This part joins an air cylinder to a gas valve, and its tightening clamps the valve's foil. Heights are from the top of the clamp ring that lies on the foil.

- Clamp ring: 18.8 mm across; all the tightening force must reach it.
- Valve body: stainless, female thread 20 × 1, top face at 6.35 mm.
- Cylinder: lower face at 18.85 mm, female thread 25 × 0.75 for 5 mm, then a 23.5 mm bore to be sealed by an O-ring 21 × 1.5.
- Piston rod: 7.9 mm, sliding 0.5 mm, with its own O-ring for an 8 mm bore.
- Piston: comes down to 28.25 mm. Air at up to 6.2 bar leaves the rod through a 1.2 mm side hole centred 1 mm below the piston.
- Pull from the cylinder's spring: 240 N.
- A leaking foil must be detectable from outside with a helium probe.
- Room: 29 mm across.
- 3,000 a year.

The tightening force must land on the clamp ring, so the lower end face does the pressing. The collar above the 20 × 1 thread stays 2.15 mm clear of the valve body.

Everything is round about one axis, so it is turned from 303 bar. A 24 mm hexagon, 6 mm high, is then milled for the spanner on the 27 mm middle.

Above the 25 × 0.75 thread a 23.4 mm spigot enters the cylinder's bore and carries the O-ring groove. It ends at 27.95 mm, 0.3 mm short of the lowered piston. There the rod's air hole would lie inside the 8 mm bore, so I open the top to 10 mm for a depth of 1.5 mm and the air gets out.

A 1.5 mm cross hole leads from the rod's bore to a flat of the hexagon, where helium from a leaking foil shows. Silver plating keeps the stainless threads from seizing.

The part in build123d (millimetres):

```python
"""Actuator bonnet."""

from collections import namedtuple
from math import radians, tan
from build123d import *

Thread = namedtuple("Thread", "male d pitch start end")  # on the piece's own z axis
Drilled = namedtuple("Drilled", "at way d depth kind", defaults=["drill"])  # drill, flat, land (milled) or tap
FRONT = (0, -1, 0)
ON_FLOOR = (Align.CENTER, Align.CENTER, Align.MIN)
COARSE = {2: 0.4, 3: 0.5, 4: 0.7}
DRILL_POINT, TAP_RUNOUT = 140, 3  # degrees; pitches drilled beyond a thread
EDGE, LEAD = 0.3, 0.6  # edge break, lead-in
FIT = 0.05
FOIL = 0.15
STROKE = 0.5
TEST_D = 1.5
AIR_LIP = 15
CLAMP_H = 4
FOOT_Z, FOOT_COLLAR_D, FOOT_COLLAR_Z, FOOT_D, FOOT_AF, FOOT_HEX = AIR_LIP + FOIL + CLAMP_H, 21, 8.5, 27, 24, (11, 17)
CYLINDER_Z = 38
PISTON_D, PISTON_H, ROD_D, PISTON_GAP = 23.5, 3.6, 8, STROKE + 0.3
GROOVE_W = 2
GROOVE_DEPTH = 1.3
WALL_Z = 14.5
WALL_H = 3
BOSS_H = 1
AIR_ROOM_D = 10
AIR_ROOM_H = 1.5
LOW_DISC_Z, HIGH_DISC_Z = CYLINDER_Z + WALL_Z - BOSS_H - PISTON_H, CYLINDER_Z + WALL_Z + WALL_H + PISTON_GAP
FOOT_SHOULDER, FOOT_H = CYLINDER_Z - FOOT_Z, LOW_DISC_Z - PISTON_GAP - FOOT_Z
PISTON_RINGS = (FOOT_Z + FOOT_H - PISTON_H / 2, LOW_DISC_Z + PISTON_H / 2, HIGH_DISC_Z + PISTON_H / 2)
FINE_RELIEF = 1.5
SPIGOT_L = 4.4
FOOT_THREAD = Thread(True, 20, 1, 0, 6.5)
FOOT_TOP_THREAD = Thread(True, 25, 0.75, FOOT_SHOULDER + FINE_RELIEF, FOOT_SHOULDER + SPIGOT_L)
FOOT_HOLES = [Drilled((0, FOOT_AF / 2, sum(FOOT_HEX) / 2), FRONT, TEST_D, (FOOT_AF - ROD_D) / 2 + LEAD)]  # leak test port


def steps(*rows, start=0, mode=Mode.ADD):
    """Diameters along z, each given with the height at which it ends."""
    for d, end in rows:
        with Locations((0, 0, start)):
            Cylinder(d / 2, end - start, align=ON_FLOOR, mode=mode)
        start = end


def bores(*rows, start=0):
    steps(*rows, start=start, mode=Mode.SUBTRACT)


def circles(piece, *places):
    """The round edges at these diameters and heights."""
    return [e for e in piece.edges().filter_by(GeomType.CIRCLE) for d, z in places
            if abs(e.radius - d / 2) < 1e-4 and (e.arc_center - Vector(0, 0, z)).length < 1e-4]


def ring_groove(bore_d, z):
    with BuildSketch(Plane.XZ) as groove:
        with Locations((bore_d / 2, z)):
            Rectangle(2 * GROOVE_DEPTH, GROOVE_W)
    revolve(groove.sketch, Axis.Z, mode=Mode.SUBTRACT)


def hexagon(across, start, end):
    with BuildSketch(Plane.XY.offset(start)) as waste:
        Circle(across)
        RegularPolygon(across / 2, 6, major_radius=False, mode=Mode.SUBTRACT)
    extrude(waste.sketch, end - start, mode=Mode.SUBTRACT)


def drill(holes):
    for at, way, d, depth, kind in holes:
        outline = [(0, 0), (d / 2, 0), (d / 2, depth)]
        if kind == "tap":
            d, depth = d - COARSE[d], depth + TAP_RUNOUT * COARSE[d]
            outline += [(d / 2, outline[-1][1]), (d / 2, depth)]
        point = d / 2 / tan(radians(DRILL_POINT / 2)) if kind in ("drill", "tap") else 0
        across = Plane(at, z_dir=way).x_dir
        with BuildSketch(Plane(at, across, across.cross(Vector(way)))) as half:
            Polygon(*outline, (0, depth + point), align=None)
        revolve(half.sketch, Axis(at, way), mode=Mode.SUBTRACT)


def relief(thread):
    return thread.d - 1.6 * thread.pitch  # DIN 76


top = FOOT_TOP_THREAD
with BuildPart() as p:
    steps((FOOT_THREAD.d, FOOT_THREAD.end), (relief(FOOT_THREAD), FOOT_COLLAR_Z), (FOOT_COLLAR_D, FOOT_HEX[0]), (FOOT_D, FOOT_SHOULDER),
          (relief(top), top.start), (top.d, top.end), (PISTON_D - 2 * FIT, FOOT_H))
    bores((ROD_D, FOOT_H - AIR_ROOM_H), (AIR_ROOM_D, FOOT_H))
    chamfer(circles(p, (FOOT_THREAD.d, 0), (FOOT_D, FOOT_HEX[0]), (ROD_D, FOOT_H - AIR_ROOM_H)), LEAD)
    chamfer(circles(p, (top.d, top.end), (PISTON_D - 2 * FIT, FOOT_H)), EDGE)
    ring_groove(PISTON_D, PISTON_RINGS[0] - FOOT_Z)
    hexagon(FOOT_AF, *FOOT_HEX)
    drill(FOOT_HOLES)

result = p.part
```
